Closes the underside of a brushless motor built into a servo's housing, and holds the rotor's rear bearing. Datum: motor axis, housing joint face at z 0, z up into the motor, x toward the servo's output; mm.

- Housing bore: Ø16.6, upward from z 0
- Threads M1.6 at (8.0, ±6.5)
- Bearing: Ø4 outside, 1.2 wide, from z −0.6 to 0.6; about 3 N radial
- Motor's ring board: Ø14 outside, Ø8.4 inside, underside at −0.25
- Nine Ø0.6 pins pass down at radius 5.2: −40, 0, 40, 105, 130, 155, 180, 205 and 230°
- Rotor: Ø2.1 hub from 0.6, on the bearing's inner ring; Ø8 magnet from 0.8
- Control board below: top at −1.3, with a 0.1 insulating film between
- Room: x −8.8 to 9.9, 17.1 wide, far corners cut 5.1 at 45°
- 38,300 rpm; 2,000 a year

The bearing must be concentric with the housing bore, so a 16.58 mm spigot enters that bore with 0.02 mm of play. Spigot, bearing seat and holes are milled in one holding from 6061-T6; turning it over leaves only the underside's face and the countersinks.

The plate is 1.1 mm thick and ends 0.2 mm above the control board, which leaves room for the film. Screw heads can't stand proud there, so the two M1.6 screws are countersunk 0.1 mm below the face. Their places also fix the cap's angle, which the nine pins need.

Each pin has a 1.7 mm hole, 0.55 mm clear all round, because the cap is bare metal. A 14.8 mm recess clears the ring board, and the bearing sits in a 5.6 mm boss that stands up through that board's centre. A lip with a 3.5 mm hole supports the bearing from below.

The part in build123d (millimetres):

```python
"""Motor end cap. Its spigot centres the rear bearing in the stator's seat, and two screws clock it; the motor axis is at x -9.5 and the housing's joint face at z 4.2."""

import math
from build123d import *

CASE_L = 40.5
LOWER_JOINT = 4.2
PINION_2, WHEEL_3 = (0.3, 13, 0.4, 0.01), (0.3, 45, -0.4, 0.01)
PINION_3, OUTPUT_WHEEL = (0.5, 10, 0.4, 0.01), (0.5, 33, -0.4, 0.01)  # each gear as (module, teeth, profile shift, tooth thinning)


def pitch_d(gear):
    return gear[0] * gear[1]


OUTPUT_X = CASE_L / 2 - 10.3
MIDDLE_X = OUTPUT_X - (pitch_d(PINION_3) + pitch_d(OUTPUT_WHEEL)) / 2
FAR_X = MIDDLE_X - (pitch_d(PINION_2) + pitch_d(WHEEL_3)) / 2  # the motor stands on this axis too
ROOM_L, ROOM_W, ROOM_CUT, ROOM_R = 38.0, 18.5, 5.5, 2.8  # the eight-sided room that passes inside the screws
LIP_T = 0.7
LEAD_IN = 0.2
SENSOR_ROOM_X = 0.4
STATOR_D = 16.6
COIL_ROOM_D = 14.8
REAR_BEARING = (1.5, 4.0, 1.2)
REAR_BEARING_Z = 3.6
CAP_Z, CAP_RECESS_Z, CAP_PLAY, SPIGOT_PLAY, CAP_CORNER_R, CAP_BOSS_D, CAP_LIP_D = 3.1, 3.8, 0.1, 0.02, 1.0, 5.6, 3.5
CAP_TOP = REAR_BEARING_Z + REAR_BEARING[2]
CAP_SCREW_X = -1.5
CAP_SCREW_Y = 6.5
CAP_SCREW_HEAD_D = 2.8
CAP_SCREW_HOLE = 1.8
CAP_SCREW_SINK = 0.1
TERMINAL_R = 5.2
TERMINAL_HOLE = 1.7
PHASE_ANGLES, SENSE_ANGLES = (-40, 0, 40), (105, 130, 155, 180, 205, 230)
CAP_SCREW_SPOTS = [(CAP_SCREW_X, side * CAP_SCREW_Y) for side in (-1, 1)]


def polar(radius, degrees):
    return radius * math.cos(math.radians(degrees)), radius * math.sin(math.radians(degrees))


TERMINAL_SPOTS = [(FAR_X + x, y) for x, y in (polar(TERMINAL_R, angle) for angle in PHASE_ANGLES + SENSE_ANGLES)]


def level(z):
    return Plane.XY.offset(z)


def rod(x, y, d, z0, z1):
    """A round bar from z0 up to z1: a boss, or a hole when it is subtracted."""
    return Solid.make_cylinder(d / 2, z1 - z0, Plane((x, y, z0)))


def lead_in(x, y, d, z, way, size=LEAD_IN):
    """The chamfer at a hole's mouth, on a face that looks up (way 1) or down (-1)."""
    return Solid.make_cone(d / 2 + size, d / 2, size, Plane((x, y, z), z_dir=(0, 0, -way)))


def rim(builder, end=-1):
    """The outer edges of the highest (or, with end 0, the lowest) face."""
    return builder.faces().filter_by(Plane.XY).sort_by(Axis.Z)[end].outer_wire().edges()


def room_outline(grow=0.0):
    with BuildSketch() as outline:
        Rectangle(ROOM_L + 2 * grow, ROOM_W + 2 * grow)
        chamfer(outline.vertices(), ROOM_CUT + grow * (2 - math.sqrt(2)))
        fillet(outline.vertices(), ROOM_R + grow)
    return outline.sketch


def cap_outline():
    """The motor's end cap lies inside the lower lip, as far as the sensor's room."""
    with BuildSketch() as outline:
        add(room_outline(-LIP_T - CAP_PLAY))
        split(bisect_by=Plane.YZ.offset(SENSOR_ROOM_X), keep=Keep.BOTTOM)
        fillet(outline.vertices().group_by(Axis.X)[-1], CAP_CORNER_R)
    return outline.sketch


with BuildPart() as cap:
    add(rod(FAR_X, 0, STATOR_D - SPIGOT_PLAY, CAP_Z, CAP_TOP))
    chamfer(rim(cap), LEAD_IN / 2)
    extrude(level(CAP_Z) * cap_outline(), LOWER_JOINT - CAP_Z)
    add(rod(FAR_X, 0, COIL_ROOM_D, CAP_RECESS_Z, CAP_TOP), mode=Mode.SUBTRACT)
    add(rod(FAR_X, 0, CAP_BOSS_D, CAP_RECESS_Z, CAP_TOP))
    add([rod(FAR_X, 0, CAP_LIP_D, CAP_Z, CAP_TOP), rod(FAR_X, 0, REAR_BEARING[1], REAR_BEARING_Z, CAP_TOP), lead_in(FAR_X, 0, REAR_BEARING[1], CAP_TOP, 1, LEAD_IN / 2)], mode=Mode.SUBTRACT)
    add([rod(x, y, TERMINAL_HOLE, CAP_Z, CAP_TOP) for x, y in TERMINAL_SPOTS], mode=Mode.SUBTRACT)
    for x, y in CAP_SCREW_SPOTS:
        add([rod(x, y, CAP_SCREW_HOLE, CAP_Z, CAP_TOP), lead_in(x, y, CAP_SCREW_HOLE, CAP_Z, -1, (CAP_SCREW_HEAD_D - CAP_SCREW_HOLE) / 2 + CAP_SCREW_SINK)], mode=Mode.SUBTRACT)

result = cap.part
```
